At the shoulder of a robot arm this part leads from the joint's housing into the upper arm's tube, under a bending moment of up to 433 N m, with three 2.8 mm wires passing through; 300 are needed a year. Distances count outward from the end face of the housing's collar, whose 135 mm bore is 22.5 mm deep and has sixteen radial M5 screws at −7 mm, evenly spaced with the first at 11.25°, the notch for a 3 mm dowel at 90° on the same row, and an M3 screw at 0° and −17.5 mm. A rubber band covers the collar and ends at 0.2 mm, on a 147 mm seat that runs on to 0.5 mm, and flush with 151 mm, and the tube, 118 mm outside, starts at 24.5 mm with a mouth bored 111 mm for a depth of 35 mm; the tube is never taken off again.

Since the tube stays on for good, I bond that end and screw only the housing end. The part is round throughout, so it is turned from 6061 hollow bar.

A 134.96 mm spigot, 22 mm long, enters the collar. Its wall is 10.5 mm, which is as far as the M5 screws reach. In bending, the most loaded screw takes 2 × 433 / (16 × 0.0675) = 800 N.

Past the band a 2 mm lip stands at 151 mm, then the outside falls to 118 mm through a 20 mm cove, so there is no sharp corner at the root.

The bonded lap is 110.85 mm across and 34.5 mm long, with 0.15 mm of play for epoxy. Its shear peaks at 433,000 / (π × 55.5² × 34.5) = 1.3 MPa. The 4.4 mm wall inside the tube sees about 11 MPa.

The model, in CadQuery:

```python
"""Shoulder flare."""

import cadquery as cq

GAP = 0.5  # running gap between a housing and the next collar
SLIP = 0.04  # play of a spigot or pilot
LAP_BOND = 0.15  # play of an epoxy lap
LEAD = 0.5
SEAM_BREAK = 0.2  # of the turned edges along a seam or beside a band
PITCH = 0.8
SINK = 0.25
DOWEL = 3
DOWEL_IN = 3

# the coupling
outer, band, skin, bore, hollow = 151, 14, 2, 135, 114
screw, length, count, row, key = 5, 16, 16, 6.5, 90
collar_d, collar, spigot_d = outer - 2 * skin, band - GAP, bore - SLIP
CLOCK_SCREW = 3

port, port_spigot, clock = 96, 22, 92
UPPER_TUBE, UPPER_WALL, FLARE_END, FLARE_SLANT, FLARE_COVE = 118, 4, 134, 5, 20
FLARE_LIP, LAP, LAP_BORE, END_WALL = 2, 35, 1, 3.5  # bonded ends
LIP_RADIUS, LAP_LEAD = 1, 1


def drill(angle, z, d, depth):
    """A radial hole's tool, from the coupling's bore inward."""
    return (
        cq.Workplane("YZ", origin=(bore / 2, 0, z))
        .circle(d / 2)
        .extrude(-depth)
        .rotate((0, 0, 0), (0, 0, 1), angle)
    )


def shoulder_flare_section():
    """Its origin is the root of the housing's collar, so the collar's end face, from which the brief counts, is at z = 13.5."""
    lap_bore = UPPER_TUBE - 2 * UPPER_WALL + LAP_BORE
    end, lap = FLARE_END - port, (lap_bore - LAP_BOND) / 2
    nose, inner = collar - port_spigot, lap_bore / 2 - END_WALL - 1
    tip = end + LAP - GAP
    lip = (outer / 2, band + FLARE_LIP)
    cove = (UPPER_TUBE / 2, band + FLARE_LIP + FLARE_SLANT)
    points = [
        (spigot_d / 2 - LEAD, nose),
        (spigot_d / 2, nose + LEAD),
        (spigot_d / 2, collar),
        (collar_d / 2, collar),
        (collar_d / 2, band),
        (outer / 2 - SEAM_BREAK, band),
        (outer / 2, band + SEAM_BREAK),
        lip,
        cove,
        (UPPER_TUBE / 2, end - SEAM_BREAK),
        (UPPER_TUBE / 2 - SEAM_BREAK, end),
        (lap, end),
        (lap, tip - LAP_LEAD),
        (lap - LAP_LEAD, tip),
        (inner + LEAD, tip),
        (inner, tip - LEAD),
        (inner, end - 10),
        (hollow / 2, collar),
        (hollow / 2, nose + LEAD),
        (hollow / 2 + LEAD, nose),
    ]
    return (
        cq.Sketch()
        .polygon(points + points[:1])
        .vertices(cq.selectors.NearestToPointSelector((*lip, 0)))
        .fillet(LIP_RADIUS)
        .reset()
        .vertices(cq.selectors.NearestToPointSelector((*cove, 0)))
        .fillet(FLARE_COVE)
        .reset()
    )


flare = (
    cq.Workplane("XZ")
    .placeSketch(shoulder_flare_section())
    .revolve(360, (0, 0, 0), (0, 1, 0))
    .rotate((0, 0, 0), (0, 0, 1), 180)
)

# threads in the spigot
thread_depth = length + 2 * SINK - (collar_d - bore) / 2 + 2 * PITCH
for n in range(count):
    flare = flare.cut(drill((n + 0.5) * 360 / count, row, screw, thread_depth))

flare = flare.cut(drill(0, clock - port, CLOCK_SCREW, 9))
flare = flare.cut(drill(key, row, DOWEL, DOWEL_IN))

result = flare
```
